This is the cylinder body of a double-acting air gripper, and it carries everything else. Distances run rearward from its front face.

- Piston unit for a 20 mm bore: its front travels from 27 to 12 mm. Its first 3.8 mm are only 18 mm across. With the piston fully back, its seal land ends at 43.8 mm.
- Rear cap: inner face at 47 mm, held by a 21 mm circlip bearing at 56.5 mm.
- Rod: 8 mm, in a bush 10 mm outside and 6 mm long, with an 8 x 1.5 mm O-ring ahead of it.
- Block on the front: 14 mm centring recess, 2.1 mm deep, and two M4 screws 28 mm apart.
- Customer's side: two M5 ports on one narrow face, 4 mm round magnetic switches, two M4 threads 28 mm apart at the rear, and M4 at 30 x 16 mm through the broad faces.
- Air at 6 bar, 7 at most.
- Section within 60 x 32 mm.
- 20,000 a year.

The switch slots run the full length, so an extruded aluminium section gives them for nothing. It is sawn, bored from the rear, honed and anodised.

The section is 37 x 24 mm. Across the width, the M4 holes at 15 mm keep 3 mm to the bore and 1.5 mm to the outside. The slots keep 2.2 mm to the bore. The thinnest wall round the working bore is 1.7 mm, which carries 0.7 x 10 / 1.7 = 4 MPa.

The ports enter at 15 and 45 mm. The front one opens beside the piston's narrow nose even at full stroke, and the rear one lies between seal land and cap, so the seal crosses neither.

An 11 mm front wall holds the bush. A 13.85 mm spigot centres the block, and the O-ring's seat lies open in its end, so the ring goes in from the front. At the rear, a ramp from 21 to 20 mm leads the seals in. The front wall also has a 13.5 mm pocket, 4 mm deep. It takes the return spring of the single-acting version, whose body has the same bore; here it stays empty.

The part in CadQuery (millimetres):

```python
"""Body D."""

import cadquery as cq

PITCH = {3: 0.5, 4: 0.7, 5: 0.8}  # ISO metric coarse
DRILL_POINT = 0.18  # of the diameter, at 140 degrees
LEAD_IN = 0.3
RAMP = 0.87  # the length of a seal's 30 degree lead-in, for each millimetre of diameter
BODY_L, WIDTH, HEIGHT, BODY_EDGE_R = 60, 37, 24, 0.4
SLOT_Y, SLOT_Z, SLOT_D, SLOT_MOUTH, SLOT_LIP_R = 10, 10.2, 4.2, 3.2, 0.3  # C-slot for 4 mm round cylinder switches
CHANNEL_W, CHANNEL_DEPTH = 2.6, 0.3
BORE = 20
FRONT_WALL = 11
PILOT_D, PILOT_L, PILOT_PLAY = 14, 2, 0.15  # centres the adapter block
ROD_HOLE = 8.5
ROD_SEAL_SEAT = 10.6
ROD_SEAL_MOUTH = 11.1
BUSH_X = 1
BUSH_D = 10
BUSH_L = 6
SPRING_X = BUSH_X + BUSH_L  # the floor of the pocket in the front wall; only the single-acting version has a spring in it
MOUTH_D, MOUTH_X = 21, 54  # a ramp leads the seals from here into the bore
CIRCLIP_X = 56.5
CIRCLIP_D = 22
CIRCLIP_GROOVE_W = 1.1
PORT_X, PORT_M, PORT_THREAD, PORT_MOUTH, ORIFICE_D = (15, 45), 5, 5, 0.1, 1.5  # M5 air ports
PORT_SIDE = {"S": -1, "D": 1}
END_HOLE_Y, END_HOLE_M, BODY_THREAD = 14, 4, 8  # two M4 mounting holes at the rear; the same pair in front
BODY_MOUNT_X, BODY_MOUNT_Y, MOUNT_M, MOUNT_MOUTH = (22, 38), 15, 4, 0.45  # four M4 mounting holes
POCKET_D = 13.5


def tap_drill(m):
    return round(m - PITCH[m], 1)


def drill_depth(m, thread):
    return thread + 1.6 * PITCH[m]


def turned(points):
    """A round piece about z, from (diameter, z) points."""
    profile = cq.Workplane("XZ").polyline([(d / 2, z) for d, z in points]).close()
    return profile.revolve(360, (0, 0, 0), (0, 1, 0))


def tapped_hole(m, thread, mouth=LEAD_IN):
    """The room of a blind tapped hole that runs from z = 0 downward."""
    core, depth = tap_drill(m), drill_depth(m, thread)
    return turned([(0, 0), (m + 2 * mouth, 0), (m, -mouth), (m, -thread), (core, -thread), (core, -depth), (0, -depth - DRILL_POINT * core)])


def at_points(places, tool):
    """Copies of a tool at the points of a workplane."""
    return places.eachpoint(lambda loc: tool.val().moved(loc), True)


def body_profile():
    """The extruded length of the body, with its switch slots and channels."""
    slots = cq.Workplane("YZ").rarray(2 * SLOT_Y, 2 * SLOT_Z, 2, 2).circle(SLOT_D / 2).extrude(BODY_L)
    mouths = cq.Workplane("YZ").rarray(2 * SLOT_Y, HEIGHT, 2, 2).rect(SLOT_MOUTH, HEIGHT - 2 * SLOT_Z).extrude(BODY_L)
    profile = (
        cq.Workplane("YZ")
        .rect(WIDTH, HEIGHT)
        .extrude(BODY_L)
        .edges("|X")
        .fillet(BODY_EDGE_R)
        .cut(slots)
        .cut(mouths)
        .edges("|X")
        .filter(lambda e: abs(abs(e.Center().z) - HEIGHT / 2) < 0.001 and abs(e.Center().y) < SLOT_Y + SLOT_MOUTH)
        .fillet(SLOT_LIP_R)
    )
    top, floor = HEIGHT / 2, HEIGHT / 2 - CHANNEL_DEPTH
    half_top, half_floor = CHANNEL_W / 2, CHANNEL_W / 2 - CHANNEL_DEPTH
    channel = (
        cq.Workplane("YZ")
        .polyline([(-half_top, top), (-half_floor, floor), (half_floor, floor), (half_top, top)])
        .close()
        .extrude(BODY_L)
    )
    return profile.cut(channel).cut(channel.mirror("XY"))


kind = "D"

groove_end = CIRCLIP_X + CIRCLIP_GROOVE_W
bore = turned([
    (0, -PILOT_L), (ROD_SEAL_MOUTH, -PILOT_L), (ROD_SEAL_SEAT, RAMP * (ROD_SEAL_MOUTH - ROD_SEAL_SEAT) - PILOT_L), (ROD_SEAL_SEAT, 0),
    (ROD_HOLE, 0), (ROD_HOLE, BUSH_X), (BUSH_D, BUSH_X), (BUSH_D, SPRING_X - LEAD_IN), (BUSH_D + 2 * LEAD_IN, SPRING_X),
    (POCKET_D, SPRING_X), (POCKET_D, FRONT_WALL - LEAD_IN), (POCKET_D + 2 * LEAD_IN, FRONT_WALL),
    (BORE, FRONT_WALL), (BORE, MOUTH_X - RAMP * (MOUTH_D - BORE)), (MOUTH_D, MOUTH_X),
    (MOUTH_D, CIRCLIP_X), (CIRCLIP_D, CIRCLIP_X), (CIRCLIP_D, groove_end), (MOUTH_D, groove_end),
    (MOUTH_D, BODY_L - LEAD_IN), (MOUTH_D + 2 * LEAD_IN, BODY_L), (0, BODY_L)])
side = PORT_SIDE[kind]

pilot = (
    cq.Workplane("YZ")
    .circle((PILOT_D - PILOT_PLAY) / 2)
    .extrude(-PILOT_L)
    .faces("<X")
    .edges()
    .chamfer(LEAD_IN)
)
piece = body_profile().union(pilot).cut(bore.rotate((0, 0, 0), (0, 1, 0), 90))

# mounting holes in the ends
end_hole = tapped_hole(END_HOLE_M, BODY_THREAD)
for x, out in ((0, -1), (BODY_L, 1)):
    end = cq.Workplane(cq.Plane((x, 0, 0), (0, 1, 0), (out, 0, 0)))
    piece = piece.cut(at_points(end.pushPoints([(-END_HOLE_Y, 0), (END_HOLE_Y, 0)]), end_hole))

# air ports
port_face = cq.Plane((0, side * WIDTH / 2, 0), (1, 0, 0), (0, side, 0))
ports = cq.Workplane(port_face).pushPoints([(x, 0) for x in PORT_X])
piece = piece.cut(at_points(ports, tapped_hole(PORT_M, PORT_THREAD, PORT_MOUTH)))
piece = piece.cut(ports.circle(ORIFICE_D / 2).extrude(-WIDTH / 2))

# mounting holes through the body, tapped from both sides
if kind == "D":
    mount_points = [(x, y) for x in BODY_MOUNT_X for y in (-BODY_MOUNT_Y, BODY_MOUNT_Y)]
    mount_hole = tapped_hole(MOUNT_M, BODY_THREAD, MOUNT_MOUTH)
    for up in (1, -1):
        face = cq.Workplane(cq.Plane((0, 0, up * HEIGHT / 2), (1, 0, 0), (0, 0, up)))
        piece = piece.cut(at_points(face.pushPoints(mount_points), mount_hole))
    piece = piece.cut(cq.Workplane("XY").pushPoints(mount_points).circle(tap_drill(MOUNT_M) / 2).extrude(HEIGHT / 2, both=True))

result = piece
```
